A gearmotor drives a rover's axle by a short chain. This part carries it on a sheet wall and lets it slide to tension the chain. Measure from the gearbox axis and the gearbox's face.

- Gearbox: 90 mm across, pilot 68 mm, four M6 threads on an 80 mm circle, at 45° to the level. The whole unit weighs 8 kg.
- The wall has an opening 94 mm high for the gearbox, and four level slots 9 mm wide for M8 screws, at 30 mm fore and aft and 72 mm up and down.
- Those screws are driven from the far side; nobody can reach behind to hold a nut.
- Travel: 3 mm toward the axle, 7 mm away.
- An M8 setting screw comes level from a bulkhead, 72 mm from the axis on the side away from the axle. It lies 41 mm above the axis and 21 mm behind the face. Its lock nut stands 4 mm out from the bulkhead, toward the gearbox.
- Chain pull: up to 3.1 kN, at 18° to the level, at the pinion's radius of 38 mm from the axis.
- 100 a year.

The nuts cannot be held, so they have to be part of the plate. That points to S235 steel with weld nuts: laser-cut, one fold, then zinc plated.

The plate is 96 × 172 mm and 5 mm thick. The wall's opening is 94 mm high, so 39 mm of plate bears on the wall above and below it, around the screws. Tightened to 22 N m, each M8 clamps with about 14 kN. Four of them at a friction of 0.15 hold 8 kN against the chain's 3.1 kN. That pull acts 38 mm off the axis, so it also turns the plate, with 118 N m. The worst screw then has to hold 1.2 kN of the 2.1 kN that its friction gives, and the setting screw has no running load to carry.

That screw runs along the plate, so its nut needs a face that stands square to the plate. I fold back a lug, 28 mm wide and 34 mm long, with its own weld nut. Its outer face is 59 mm from the axis, so after 7 mm of travel it is still 6 mm short of the bulkhead, and 2 mm short of the lock nut.

The gearbox centres in a 68.3 mm hole and is held through four 6.6 mm holes.

CAD program (FreeCAD, mm):

```python
"""Motor plate. A jack screw in its lug draws it along the inner wall's slots, which is y, and so tensions the short chain. x points down."""

import math

import FreeCAD as App
import Part
from FreeCAD import Vector

MOTOR_PLATE, MOTOR_PLATE_SCREWS = (96, 172, 5), [(y, z) for y in (-30, 30) for z in (-72, 72)]
LUG_Y, LUG_W, LUG_L, JACK_AT = 54, 28, 34, (41, -21)  # the plate's lug; its jack screw, above the motor's axis and behind the gearbox's face
GEARBOX_PILOT_D = 68
GEARBOX_CIRCLE = 80
CLEAR = {3: 3.4, 4: 4.5, 5: 5.5, 6: 6.6, 8: 9, 10: 11}
WELD_NUT = (14, 6.5, 10.5, 0.9)  # DIN 929 M8: across flats, height, hole, pilot's length


def lug_section(x, start, thickness, radius):
    """Side view of the lug, folded down from the plate's edge, with that radius inside its bend."""
    bend_y, bend_z = LUG_Y - radius, -radius
    outer = radius + thickness

    def on_bend(r, angle):
        a = math.radians(angle)
        return Vector(x, bend_y + r * math.cos(a), bend_z + r * math.sin(a))

    inside = [on_bend(radius, angle) for angle in (90, 45, 0)]
    outside = [on_bend(outer, angle) for angle in (0, 45, 90)]
    inner_end = Vector(x, LUG_Y, -LUG_L)
    outer_end = Vector(x, LUG_Y + thickness, -LUG_L)
    bottom = Vector(x, start, 0)
    top = Vector(x, start, thickness)
    edges = [
        Part.LineSegment(bottom, inside[0]).toShape(),
        Part.Arc(*inside).toShape(),
        Part.LineSegment(inside[2], inner_end).toShape(),
        Part.LineSegment(inner_end, outer_end).toShape(),
        Part.LineSegment(outer_end, outside[0]).toShape(),
        Part.Arc(*outside).toShape(),
        Part.LineSegment(outside[2], top).toShape(),
        Part.LineSegment(top, bottom).toShape(),
    ]
    return Part.Face(Part.Wire(edges))


def circle_of(diameter, count):
    """Places on a bolt circle, half a pitch off the x axis."""
    angles = [2 * math.pi * (k + 0.5) / count for k in range(count)]
    return [(diameter / 2 * math.cos(a), diameter / 2 * math.sin(a)) for a in angles]


length, height, thickness = MOTOR_PLATE

plate = Part.makeBox(height, length, thickness, Vector(-height / 2, -length / 2, 0))
corners = [e for e in plate.Edges if e.BoundBox.ZLength > thickness / 2]
plate = plate.makeFillet(8, corners)

lug = lug_section(-JACK_AT[0] - LUG_W / 2, length / 2, thickness, thickness).extrude(Vector(LUG_W, 0, 0))
plate = plate.fuse(lug).removeSplitter()

holes = [(0, 0, GEARBOX_PILOT_D / 2 + 0.15)]
holes += [(x, y, CLEAR[6] / 2) for x, y in circle_of(GEARBOX_CIRCLE, 4)]
holes += [(z, y, WELD_NUT[2] / 2) for y, z in MOTOR_PLATE_SCREWS]
cutters = [Part.makeCylinder(r, thickness + 2, Vector(x, y, -1)) for x, y, r in holes]
cutters.append(Part.makeCylinder(WELD_NUT[2] / 2, thickness + 2, Vector(-JACK_AT[0], LUG_Y - 1, JACK_AT[1]), Vector(0, 1, 0)))

result = plate.cut(cutters)
Part.show(result)
```
